A spraying drone carries 9 kg of detergent or thinned water-based paint in a vented 10 litre tank between its legs, outdoors and through 3 g landings; 1,000 are needed a year. With x and y from the aircraft's centre, front negative, and heights from the ground, it rests on four shelves with M5 screws from below at (±124, ±66), height 302 mm; a 4.2 kg battery's plate screws on top with M4 at (±60, -148) and (±60, 106), height 328 mm, and a pump underneath with M4 at (±31, 33) and (±31, 77), height 208 mm. Welded necks need a 92 mm opening on top at y = -240 and a 38 mm one at the lowest point at y = -190, and the 20 mm legs at y = ±66 leave 288 mm between them at height 328 mm and 366 mm at 220 mm.

A hollow shape with fixings on three sides, at 1,000 a year, suits rotational moulding: the mould is cheap and can hold inserts. HDPE is not dissolved by the liquids and is stabilised against sunlight, but detergent can crack it where it stays under stress, as round the inserts. The powder must therefore be a grade with high resistance to stress cracking, and moulded samples with their inserts must be tested filled with the detergent. The wall is 3.2 mm with mostly 12 mm outer radii, so powder flows and covers evenly.

Pockets in the flanks let the legs' shelves reach under the tank at 302 mm. The weight of liquid and battery then rests on the shelves, and the screws only locate. The pockets' walls are about 50 mm high, and if they stood upright the shrinking plastic would grip the mould, so they have 2° of draft, opening downward, which sets each wall back by 1.7 mm at its foot. Powder fills sharp edges badly, so the edges of the mouths have a 5 mm radius. The pockets are 34 mm wide at the top: this leaves 7.5 mm on each side of the 19 mm shelves, and the rounded edges end on the flat of the flank, before it bends toward the tail.

The sides, front and tail slope down to a floor at 208 mm, and a sump goes 22 mm lower to the outlet, so little liquid is left behind.

Twelve closed, waisted inserts are moulded in, and the wall runs unbroken over each, so no thread opens into the liquid. How well the plastic closes round them must be proved on samples. There are no baffles, so sloshing needs a flight test.

The model, in build123d:

```python
"""Tank."""

from functools import cache
from build123d import *

SUB = Mode.SUBTRACT
X, Y, Z = Vector(1, 0, 0), Vector(0, 1, 0), Vector(0, 0, 1)


def four(x, y):
    return [(x, y), (-x, y), (-x, -y), (x, -y)]


LEG_Y = 66
TANK_ROUND, TANK_WALL, TANK_TOP, TANK_BOTTOM, SUMP_BOTTOM, SUMP_BLEND, TANK_LEAN = 12, 3.2, 328, 208, 186, 6, 6
TANK_PLAN = [(36, -305), (73, -258), (137, -100), (137, 92), (66, 198)]
TANK_BILGE, TANK_CHIN, TANK_TAIL = ((58, 220), (145, 308)), ((-200, 220), (-315, 314)), ((100, 220), (210, 292))
SUMP_ROWS = [(198, 36, -218, -158), (268, 46, -238, -112)]  # height, half width, front, back
FILLER_Y = -240
FILLER_BORE = 88
OUTLET_Y = -190
OUTLET_BORE = 34
NECK_SPIGOT = 2
MOUNT_X, MOUNT_Z, POCKET_X, POCKET_W = 124, 302, 106, 34
POCKET_DRAFT, POCKET_MOUTH = 2, 5  # the walls' draft, opening downward, and the radius round the mouth
INSERT_FLANGE, INSERT_WALL, INSERT_L = 1, 3, 11  # moulded in; the wall runs unbroken over each
BATTERY_Y = -21
PLATE_SCREWS = four(60, 127)
PUMP_Y = 55
PUMP_SCREWS = four(31, 22)


def outline(points, plane=Plane.XY, radius=0):
    with BuildSketch(plane) as sketch:
        Polygon(*points, align=None)
        if radius:
            fillet(sketch.vertices(), radius)
    return sketch.sketch


def profile(points, at=(0, 0, 0)):
    """A half section of (radius, height) points about the upright through at."""
    return outline(points, Plane(at, x_dir=X, z_dir=-Y))


def disc(d, at=(0, 0, 0), way=Z):
    with BuildSketch(Plane(at, z_dir=way)) as sketch:
        Circle(d / 2)
    return sketch.sketch


def oblong(x0, x1, y0, y1, z=0, radius=0):
    return outline([(x0, y0), (x1, y0), (x1, y1), (x0, y1)], Plane.XY.offset(z), radius)


def turned(points):
    with BuildPart() as part:
        revolve(profile(points), Axis.Z)
    return part.part


@cache
def tank_form(inset):
    """The tank as a solid, its faces set in by inset."""
    low, high, skin = TANK_BOTTOM + TANK_ROUND, TANK_TOP - TANK_ROUND, TANK_ROUND - inset
    with BuildPart() as hull:
        extrude(outline([*TANK_PLAN, *[(-x, y) for x, y in TANK_PLAN[::-1]]], Plane.XY.offset(low)), high - low, taper=TANK_LEAN)
        (x0, z0), (x1, z1) = TANK_BILGE
        for s in (1, -1):
            extrude(outline([(s * x0, z0), (s * x1, z1), (s * x1, z0)], Plane.XZ), 400, both=True, mode=SUB)
        for slope in (TANK_CHIN, TANK_TAIL):
            extrude(outline([*slope, (slope[1][0], low)], Plane.YZ), 200, both=True, mode=SUB)
        offset(amount=skin, kind=Kind.ARC)
    with BuildPart() as sump:
        (z0, w0, front0, back0), (z1, w1, front1, back1) = SUMP_ROWS
        extrude(outline([(front0, z0), (back0, z0), (back1, z1), (front1, z1)], Plane.YZ), w1, both=True)
        extrude(outline([(-w0, z0), (w0, z0), (w1, z1), (-w1, z1)], Plane.XZ), 400, both=True, mode=Mode.INTERSECT)
        offset(amount=skin, kind=Kind.ARC)
    with BuildPart() as pocket:
        extrude(oblong(POCKET_X - inset, 200, -POCKET_W / 2 - inset, POCKET_W / 2 + inset, MOUNT_Z + inset), -120)
        draft(pocket.faces().sort_by(Axis.Z)[1:-1], Plane.XY.offset(MOUNT_Z + inset), POCKET_DRAFT)
        fillet(pocket.edges(), 7 + inset)
    with BuildPart() as form:
        add([hull.part, sump.part])
        fillet(new_edges(hull.part, sump.part, combined=form.part), SUMP_BLEND + inset)
        whole, pockets = form.part, [Pos(0, y) * Rot(0, 0, turn) * pocket.part for y in (LEG_Y, -LEG_Y) for turn in (0, 180)]
        add(pockets, mode=SUB)
        fillet(new_edges(whole, *pockets, combined=form.part), POCKET_MOUTH - inset)
    return form.part


def tank_inserts():
    """Thread, place and outward direction of each insert: the four mounts, the battery plate, the pump."""
    return ([(5, Vector(x, y, MOUNT_Z), -Z) for x, y in four(MOUNT_X, LEG_Y)] + [(4, Vector(x, y + BATTERY_Y, TANK_TOP), Z) for x, y in PLATE_SCREWS]
            + [(4, Vector(x, y + PUMP_Y, TANK_BOTTOM), -Z) for x, y in PUMP_SCREWS])


def insert_boss(d):
    """The wall as it closes over an insert, which hangs under z = 0."""
    with BuildPart() as boss:
        extrude(disc(d + 2 * (INSERT_WALL + TANK_WALL)), -INSERT_L - TANK_WALL)
        fillet(boss.edges().sort_by(Axis.Z)[0], TANK_WALL + 1)
    return boss.part


def tank_room():
    """What the liquid fills."""
    bosses = [toward(at, way) * insert_boss(d) for d, at, way in tank_inserts()]
    with BuildPart() as room:
        add(tank_form(TANK_WALL))
        add(bosses, mode=SUB)
    return room.part


def sealed_insert(d, bored=True):
    """Closed below; the plastic grips its knurl and fills its waist."""
    r = d / 2 + INSERT_WALL
    bore = [(d / 2, INSERT_FLANGE), (d / 2, -9.5), (0, -9.5)] if bored else [(0, INSERT_FLANGE)]
    return turned([(0, -INSERT_L), (r - 0.6, -INSERT_L), (r, 0.6 - INSERT_L), (r, -7), (r - 1.5, -7), (r - 1.5, -4), (r, -4), (r, INSERT_FLANGE), *bore])


def toward(at, way):
    return Plane(at, z_dir=way).location


with BuildPart() as hollow:
    add(tank_room())
    extrude(disc(FILLER_BORE + 2 * NECK_SPIGOT, (0, FILLER_Y, TANK_TOP)), 6, both=True)
    extrude(disc(OUTLET_BORE + 2 * NECK_SPIGOT, (0, OUTLET_Y, SUMP_BOTTOM)), 6, both=True)
inserts = [toward(at, way) * sealed_insert(d, bored=False) for d, at, way in tank_inserts()]
with BuildPart() as part:
    add(tank_form(0))
    add([hollow.part, *inserts], mode=SUB)

result = part.part
```
